Please design the round centre key of a toy's remote control. All heights are from the front of the key panel.

The panel is 1.4 mm thick and has a round hole of 16.9 mm at its back, narrowing forward by 1 degree a side. Behind it a rubber dome, centred on the hole, has its top at -4.7 mm. The dome pushes the key forward and gives 0.6 mm of travel. The flanges of the keys around it begin 11.1 mm from the hole's centre.

The key is loose: it goes in from behind before the rubber mat does. It should stand proud enough for a child's thumb to find without looking. A child may also pull at it with 70 N, and it must not come out. 100,000 a year.

The dome's push does the holding, so the key needs no clip: a flange at its back rests against the panel. The flange reaches 0.7 mm beyond the 16.5 mm body and overlaps the hole's edge by about 0.5 mm. It is 0.9 mm thick, so a 70 N pull shears it at 70 / (π x 16.5 x 0.9) = 1.5 MPa. It stays 2 mm clear of the flanges around it.

The body narrows forward by 1 degree, like the hole, and has 0.2 mm of play all round. It stands 2 mm above the panel. At full travel 1.4 mm is still proud, so the thumb never meets the hole's rim first. The top edge has a 0.4 mm chamfer.

I mould it in white ABS, hollow from behind, with walls of 1.2 mm and a top of 1.3 mm. A 2.2 mm stud in the middle reaches down to the dome.

CAD program (FreeCAD, mm):

```python
"""Middle key."""

import math
import FreeCAD as App
import Part
from FreeCAD import Vector

PIN_DRAFT = 0.6
BEZEL_T = 1.4
KEY_BOARD_Z = -7.5
KEY_MID_D = 16.5
KEY_TOP = 2
KEY_FLANGE = (0.7, 0.9)
DOME_H = 2.8


def slope(angle):
    return math.tan(math.radians(angle))


def rod(d, z0, z1, draft):
    """A round post along z, d across at z0; with draft it widens toward z1."""
    high = z1 - z0
    return Part.makeCone(d / 2, d / 2 + high * slope(draft), high, Vector(0, 0, z0))


def key_block(more, z0, z1):
    """It narrows upward by the draft."""
    r = KEY_MID_D / 2 + more
    return Part.makeCone(r, r - (z1 - z0) * slope(1), z1 - z0, Vector(0, 0, z0))


top, low = -BEZEL_T, -BEZEL_T - KEY_FLANGE[1]
cap = key_block(0, top, KEY_TOP)
cap = cap.fuse(key_block(KEY_FLANGE[0], low, top)).removeSplitter()
cap = cap.makeChamfer(0.4, [e for e in cap.Edges if e.CenterOfMass.z > KEY_TOP - 0.01])
cap = cap.cut(key_block(-1.2, low, KEY_TOP - 1.3))
cap = cap.fuse(rod(2.2, KEY_BOARD_Z + DOME_H, KEY_TOP - 1, PIN_DRAFT)).removeSplitter()

result = cap
Part.show(result)
```
